Cover for the electronics on top of a flying scanner's plate. The origin is the scanner's axis on the plate's upper face, y forward.

Under it are a computer, 83 x 58 mm, centred at y = -22 and 42 mm high with its heat sink; a board 90 x 40 at y = 30; and a sensor that reaches back to y = -59. Together they give off about 15 W. A 30 x 30 x 7 mm fan, with screw holes 24 mm apart, must blow in from the front above the board. Supply and data leads leave at the back near x = 24.

The plate has M2.5 threads at x = 58 and -58, y = -36 and 26. Rail clamps stand beyond x = 68 on both sides, and a battery tray hangs 74 mm above the plate. Dust and the odd drip fall from above. 20 a year.

Twenty covers a year is printing work, and PETG is tough enough to be taken off often. The box is 108 x 118 x 52 mm with a 1.8 mm wall. That clears the heat sink by 8.6 mm and leaves 22 mm to the tray above.

Drips come from above, so the roof is closed and all openings are in the walls. The fan screws to the inside of the front wall at height 30.5, behind five slots. Air crosses the computer and leaves through seven slots on each side, about 680 mm2 in all against 300 in the grille. Dust can still get in with the air. With a plain front wall water could too: a drip that runs off the roof would cross the open grille, and the fan would draw it in over the board. So the roof has a lip above the grille, 40 mm wide and 1.8 mm thick, that stands 6 mm out from the front wall. Its front edge turns down by 2.2 mm, so that water drips off there and doesn't creep back to the wall under the lip. The grille is 21 mm wide, so what runs down beside the lip passes 9.5 mm clear of the slots. In the print the lip lies flat on the bed, and its edge stands up from it. A port of 22 x 14 mm at the back passes the leads.

It is printed on its roof, so the room inside needs no support. The slots stand upright, which leaves only short bridges. Four ears, 3.5 mm thick, reach the plate's threads and stay inside the rail clamps; they overhang in the print and need a little support.

CAD program (CadQuery, mm):

```python
"""Payload cover."""

import math
import cadquery as cq


def pair(x, y):
    return [(x, y), (-x, y)]


M25_CLEAR = 2.9
COVER, COVER_Y, COVER_R, SHELL_WALL, EAR_D, EAR_T = (108, 118, 52), -5, 10, 1.8, 9, 3.5
COVER_SCREWS = pair(58, -36) + pair(58, 26)
FAN_HOLE = 12
FAN_Z = 30.5
COMPUTER_Y = -22
UP = (True, True, False)


def ears(screws):
    return (
        cq.Workplane("XY")
        .pushPoints([(x - math.copysign(3, x), y) for x, y in screws])
        .slot2D(6 + EAR_D, EAR_D)
        .extrude(EAR_T)
    )


FAN_AT = (0, COVER_Y + COVER[1] / 2 - SHELL_WALL, FAN_Z)
FAN_SCREWS = [(x, z) for x in (FAN_HOLE, -FAN_HOLE) for z in (FAN_HOLE, -FAN_HOLE)]
COVER_PORT, COVER_PORT_X = (22, 14), 24
LIP = (40, 6, 4)  # over the fan's grille: width, reach from the front wall, height of its turned-down edge

width, length, height = COVER
cover = (
    cq.Workplane("XY", origin=(0, COVER_Y, 0))
    .box(width, length, height, centered=UP)
    .edges("|Z")
    .fillet(COVER_R)
    .faces(">Z")
    .edges()
    .chamfer(5)
)

# lip that keeps the roof's water off the grille
lip = cq.Workplane("XY", origin=(0, COVER_Y + length / 2, height - SHELL_WALL)).box(
    LIP[0], 2 * LIP[1], SHELL_WALL, centered=UP
)
# its edge, where the water drips off
drip = cq.Workplane("XY", origin=(0, COVER_Y + length / 2 + LIP[1] - SHELL_WALL / 2, height - LIP[2])).box(
    LIP[0], SHELL_WALL, LIP[2], centered=UP
)
cover = cover.union(lip).union(drip).union(ears(COVER_SCREWS))

room = (
    cq.Workplane("XY", origin=(0, COVER_Y, 0))
    .box(width - 2 * SHELL_WALL, length - 2 * SHELL_WALL, height - SHELL_WALL, centered=UP)
    .edges("|Z")
    .fillet(COVER_R - SHELL_WALL)
    .faces(">Z")
    .edges()
    .chamfer(4)
)
screws = cq.Workplane("XY").pushPoints(COVER_SCREWS).circle(M25_CLEAR / 2).extrude(height, both=True)

# air leaves on both sides
vents = (
    cq.Workplane("YZ", origin=(0, COMPUTER_Y, 32))
    .rarray(6, 1, 7, 1)
    .slot2D(20, 2.5, 90)
    .extrude(width, both=True)
)

# the fan's grille and screws
grille = cq.Workplane("XZ", origin=(0, FAN_AT[1] - 1, FAN_Z))
for x in (-9, -4.5, 0, 4.5, 9):
    grille = grille.moveTo(x, 0).slot2D(26 - abs(x), 3, 90)
grille = grille.pushPoints(FAN_SCREWS).circle(M25_CLEAR / 2).extrude(-SHELL_WALL - 2)

# port for the supply and data leads
port = cq.Workplane("XY", origin=(COVER_PORT_X, COVER_Y - length / 2, 0)).box(
    COVER_PORT[0], 4 * SHELL_WALL, COVER_PORT[1], centered=UP
)

result = cover.cut(room).cut(screws).cut(vents).cut(grille).cut(port)
```
